Background: in each pole of a 50 A breaker, a lasting overload must turn a trip lever. This part carries the current and turns its heat into that movement.

- Foot: brazed to a copper tab 5.4 mm wide, which offers 6.5 mm of height, the lowest 0.9 mm of it rounded away by a bend. Heights below count from the tab's top edge.
- Current leaves through a braid welded on between 17.5 and 21.5 mm.
- Trip lever: its arm, 1.5 mm wide, waits 0.3 mm off the part's face at 30.1 mm, on the side away from the tab. It needs about 0.7 mm of movement, that gap included, and about 2.5 N.
- A coil spring of 4.4 mm diameter crosses the part's plane at 30.1 mm, its axis 5.65 mm beside the middle of the arm.
- Heat at 50 A: no more than 2 W.
- Calibration happens at the tab.
- Quantity: 1,000,000 a year.

A bimetal strip that carries the current itself needs no separate heater. The low-resistance grade has 0.25 µΩ m. Over the 17.5 mm up to the braid, a section of 8 x 0.91 mm has 0.6 mΩ and makes 1.5 W at 50 A.

The strip is 37.8 mm long, of which 6.5 mm overlaps the tab. With a bending constant of 14 ppm/K it moves 14e-6 x 30.1² / 0.91 = 0.014 mm per kelvin at the lever. The 0.7 mm so takes about 50 K without load, if the strip warms evenly; pushing the lever takes more, which is to be tested. Pushing with 2.5 N bends it by 75 N mm at the tab, or 68 MPa.

Full width would run into the spring, so the end tapers to a finger 2.6 mm wide and 4.8 mm long along one edge. It passes 1.6 mm beside the spring and still covers the lever's arm.

It is blanked flat, lengthwise along the strip, with corners rounded by 0.5 mm. The side that expands more must lie against the tab, at Z = 0 in the model, so that the strip bends toward the lever. The finger lies along one edge only, so a blank cut with the strip's sides swapped can't be used: it would bend away from the lever and never trip it.

The model, in build123d:

```python
"""Bimetal. Flat, foot at the origin; the finger passes beside the contact spring."""

from build123d import *

THIN_T = 0.91
STRIP_W = 8
BIMETAL_L = 37.8
FINGER_L = 5.8
FINGER_W = 2.6

with BuildPart() as part:
    with BuildSketch() as flat:
        Polygon((0, 0), (BIMETAL_L - FINGER_L - 2, 0), (BIMETAL_L - FINGER_L + 1, STRIP_W - FINGER_W), (BIMETAL_L, STRIP_W - FINGER_W),
                (BIMETAL_L, STRIP_W), (0, STRIP_W), align=None)
        fillet(flat.vertices(), 0.5)
    extrude(amount=THIN_T)

result = part.part
```
